Polished metal tubes of 6 to 12 mm are pinched between two rubber prongs, and this part is the surface that touches them. It sits in a pocket in the prong's flat inner face, 29.3 mm long, 6.5 mm high and 1.1 mm deep, with 0.75 mm corner radii. The tube lies along the pocket's length. The prong is silicone of 55 Shore A. Each pad is pressed on the tube with up to about 3 N and carries 1 N of shear, in dry rooms at 10 to 40 °C. It must grip without marking the tube and must not stand proud of the prong's face. Two go into each gripper, so 4,000 are needed a year.

The pad should be softer than the prong behind it, so that it moulds itself to the tube and spreads a small force over more of the surface. I use silicone of 40 Shore A, which also bonds to the silicone prong with silicone adhesive.

At 28.8 by 6 mm it has 0.25 mm of play all round in the pocket, enough to drop in without buckling. A thickness of 1 mm leaves 0.1 mm for the adhesive and brings the face flush. The shear on the bond is only 1 N / 173 mm² = 0.006 MPa.

A flat shape of one thickness needs no mould: a steel-rule die cuts it from 1 mm sheet. The 0.5 mm corner radii stay clear of the pocket's rounded corners. Both faces are alike, so the pad can't be fitted the wrong way round.

CAD program (build123d, mm):

```python
"""Prong pad."""

from build123d import *

PAD_L = 28.8
PAD_H = 6
PAD_T = 1
PAD_R = 0.5

with BuildPart() as pad:
    with BuildSketch():
        RectangleRounded(PAD_L, PAD_H, PAD_R)
    extrude(amount=PAD_T)

result = pad.part
```
